Wet mop pads on a floor robot are turned and lifted by a sliding shaft, of which 400,000 are used a year. Heights are from its lower end with the pad on the floor. The pad's disc grips the lowest 7.9 mm in a 5.8 mm square socket, and a magnet in the disc holds on to the end face. A gear with a 5.7 mm square bore surrounds the shaft from 18.4 to 38.6 mm, tightest at 28.5 mm, and drives it while it slides from 2.5 mm below this position to 10 mm above. A spring, 4.4 mm inside and 5.2 mm outside, presses down on the shaft and needs 12.2 mm up to a washer at 45.2 mm. A lifting eye with a 4.3 mm bore spans 46 to 51 mm and pulls up to 14 N against a standard 3.2 mm retaining clip. Torque peaks at 0.4 N m, in water and detergent.

The shaft must resist rust and also attract a magnet, which rules out the common non-magnetic stainless grades. Ferritic 430 does both, and it can be cold headed with hardly any waste.

The lower part is a 5.5 mm square, 33 mm long. That leaves 0.1 mm a side in the gear, enough to slide with grease. The length is set from both ends: its shoulder at 33 mm gives the spring its 12.2 mm, and when the shaft hangs 2.5 mm low the square still stands 2 mm above the tightest part of the bore. Torsion is 400 / (0.208 × 5.5³) = 12 MPa, far below yield.

Above the shoulder a 4 mm round neck passes through spring and eye. It ends at 53.3 mm, with a 3.2 mm groove for the clip just above the eye. The 14 N pull makes under 2 MPa there.

CAD program (FreeCAD, mm):

```python
"""Spindle. Here z is the height above the floor, so its lower end lies at z = 10."""

import FreeCAD as App
import Part
from FreeCAD import Vector

SPINDLE_AF, SPINDLE_Z, SPINDLE_SHOULDER = 5.5, 10, 43
YOKE_EYE = (56, 61)


def square(across_flats, r, z0, z1):
    box = Part.makeBox(across_flats, across_flats, z1 - z0, Vector(-across_flats / 2, -across_flats / 2, z0))
    uprights = [e for e in box.Edges if e.BoundBox.ZLength > (z1 - z0) / 2]
    return box.makeFillet(r, uprights)


def ring(inner, outer, z0, z1):
    height = z1 - z0
    return Part.makeCylinder(outer / 2, height, Vector(0, 0, z0)).cut(Part.makeCylinder(inner / 2, height, Vector(0, 0, z0)))


CLIP_GROOVE = (3.2, 0.65)  # DIN 6799
SPINDLE_NECK = YOKE_EYE[1] - 0.02
SPINDLE_TOP = YOKE_EYE[1] + 2.3


def make_spindle():
    spindle = square(SPINDLE_AF, 0.3, SPINDLE_Z, SPINDLE_SHOULDER)
    journal = Part.makeCylinder(2, SPINDLE_TOP - 0.3 - SPINDLE_SHOULDER, Vector(0, 0, SPINDLE_SHOULDER))
    tip = Part.makeCone(2, 1.7, 0.3, Vector(0, 0, SPINDLE_TOP - 0.3))
    spindle = spindle.multiFuse([journal, tip])
    spindle = spindle.cut(ring(CLIP_GROOVE[0], 6, SPINDLE_NECK, SPINDLE_NECK + CLIP_GROOVE[1]))
    return spindle.removeSplitter()


result = make_spindle()
Part.show(result)
```
